Twenty tapered rollers have to stay 18° apart in a bearing, and stay with its inner ring when there is no outer ring round them. This part does both.

Datum: the inner ring's back face.
- Rollers: 7.9 mm at the large end, 1.5° half angle, 12.7 mm long. Their axes lean 12.5° and meet on the bearing's axis at height 150.67 mm; large ends are 150.85 mm from there.
- Inner ring: 61.2 mm across up to height 3, and 54.6 mm from 15.5 to 17.46. Do not touch it.
- Outer ring: 14° cone with the same apex. Do not touch it either.
- Nothing above height 19.4 mm.

The inner ring goes in last, small end first. The rollers must then stand back 0.82 mm, square to their axes; afterwards they must never be able to.

Shaft speed reaches 5,000 rpm, in oil at -40 to 120 °C. Quantity: 50,000 a year, at low cost.

Rollers must stand back once and never again, so the part has to change shape after assembly. That calls for a ductile metal. DC01 sheet, 1.21 mm thick, is drawn to a cone, pierced and phosphated, which is cheap at 50,000 a year.

The wall lies 1.2 mm outside the roller axes and, when centred, at least 1.2 mm from the outer ring's cone. Along the lands, 5.5 to 10 mm from the large end, pockets are 0.5 mm narrower than the rollers. Coined 20° bevels guide them with 0.06 mm of play a side, which allows 0.06/sin 20° = 0.18 mm outward.

For assembly the bridges are bowed out 0.6 mm at the lands; a die then presses them straight. Next to the end rings they cannot bow, so the pockets there are 0.3 mm wider than the roller. Corner radii of 0.7 mm limit fatigue.

The flange opens 57.8 mm, 1.6 mm clear of the inner ring, and tops out at 18.3 mm.

The part in CadQuery (millimetres):

```python
"""Cage."""

from math import cos, pi, radians, sin, tan
import cadquery as cq

race_z = 2.6  # where the raceway meets the thrust rib
race_angle = 11
rollers = 20
cup_angle = 14
roller_d = 7.9  # the rollers of one cone come from one sorted lot, and lie within 0.002 of each other
roller_l = 12.7  # gives the static rating
sheet = 1.21  # 18 gauge
flange_d, flange_z = 57.8, 18.3
bend_r = 1.5
wall_offset = 1.2  # from the rollers' axes out to the wall
rim_z = 1.2
land_from, land_to = 5.5, 10  # the bridges guide a roller here, counted from its large end
pocket_grip = 0.25  # along the lands a pocket is so much narrower than its roller, each side
pocket_relief = 0.15  # and at its ends so much wider, where the bridges can't stand out
pocket_r = 0.7
side_play, end_play = 0.06, 0.15  # each side of a roller; the closing die's stroke sets the first
bevel_angle = 20  # coined on the bridges' inner edges
bevel_top, bevel_fade = 1.6, 1  # its reach out from the roller's axis on the lands, and at the pocket's ends
bow_end = 14  # the bow runs out in the bend; flange and large ring are drawn to size
roller_angle = (cup_angle - race_angle) / 2
axis_angle = race_angle + roller_angle
taper = tan(radians(roller_angle))
apex_distance = roller_d / 2 / taper
apex_z = race_z + apex_distance * cos(radians(race_angle))
race_r = apex_distance * sin(radians(race_angle))
seat = (cq.Location((0, 0, apex_z))
        * cq.Location((0, 0, 0), (0, 1, 0), -axis_angle)
        * cq.Location((0, 0, -apex_distance)))
stations = [(-end_play, -pocket_relief, bevel_fade, wall_offset),
            (land_from, pocket_grip, bevel_top, wall_offset),
            (land_to, pocket_grip, bevel_top, wall_offset),
            (roller_l + end_play, -pocket_relief, bevel_fade, wall_offset + sheet)]


def roller_r(z):
    """The radius of a roller's cone, z from its large end."""
    return roller_d / 2 - z * taper


def wall_r(z, offset):
    """Radius at height z of the cone that lies offset outside the rollers' axes."""
    return (apex_z - z) * tan(radians(axis_angle)) + offset / cos(radians(axis_angle))


def wall(z, offset):
    """(r, z) of a point z along a roller, and offset outside its axis."""
    point = (seat * cq.Location((offset, 0, z))).toTuple()[0]
    return point[0], point[2]


def bowed(z, bow):
    """How far a bridge stands out, z along its roller."""
    return bow * min(max(z, 0) / land_from, 1, (bow_end - z) / (bow_end - land_to))


def gape(z, bow):
    """Bridges that stand out lie further apart: so much on each side of a pocket."""
    return pi * bowed(z, bow) / rollers


def cage_cup(bow):
    """The drawn cup, before its bottom and pockets are pierced."""
    def face(offset, top):
        bridge = [wall(z, offset + bowed(z, bow)) for z in (0, land_from, land_to)]
        corner = offset + bowed((top - bridge[0][1]) / cos(radians(axis_angle)), bow)
        return [(wall_r(rim_z, offset), rim_z), *bridge, (wall_r(top, corner), top), (0, top)]

    inside, outside = face(wall_offset, flange_z - sheet), face(wall_offset + sheet, flange_z)
    cup = (
        cq.Workplane("XZ")
        .polyline([*outside, *reversed(inside)])
        .close()
        .revolve(360, (0, 0, 0), (0, 1, 0))
    )
    cup = cup.faces(">Z[-2]").edges().fillet(bend_r)
    return cup.faces(">Z").edges().fillet(bend_r + sheet)


def window(bow):
    """A pocket's outline, as seen square to the bearing's axis."""
    side = [(roller_r(z) - grip + gape(z, bow), wall(z, offset + bowed(z, bow))[1]) for z, grip, _, offset in stations]
    return (
        cq.Workplane("YZ", origin=(race_r, 0, 0))
        .polyline([*side, *((-y, z) for y, z in reversed(side))])
        .close()
    )


def wedge(bow):
    """What the coining of a pocket's two bevels displaces. They are tangent to the roller, but for its play."""
    bevel = radians(bevel_angle)
    sections = []
    for z, _, reach, _ in stations:
        foot = (roller_r(z) + side_play) / cos(bevel) + gape(z, bow)
        top = foot - reach * tan(bevel)
        plane = cq.Plane(seat * cq.Location((bowed(z, bow), 0, z)))
        sections.append(
            cq.Workplane(plane)
            .polyline([(0, -foot), (reach, -top), (reach, top), (0, foot)])
            .close()
            .val()
        )
    return cq.Workplane(obj=cq.Solid.makeLoft(sections, True))


bow = 0

pocket = (
    window(bow)
    .extrude(roller_d)
    .edges("|X").fillet(pocket_r)
    .union(wedge(bow))
)
pockets = (
    cq.Workplane("XY")
    .polarArray(0, 0, 360, rollers)
    .eachpoint(lambda loc: pocket.val().moved(loc))
)

cage = (
    cage_cup(bow)
    .faces(">Z").workplane()
    .hole(flange_d)
    .cut(pockets)
)

result = cage
```
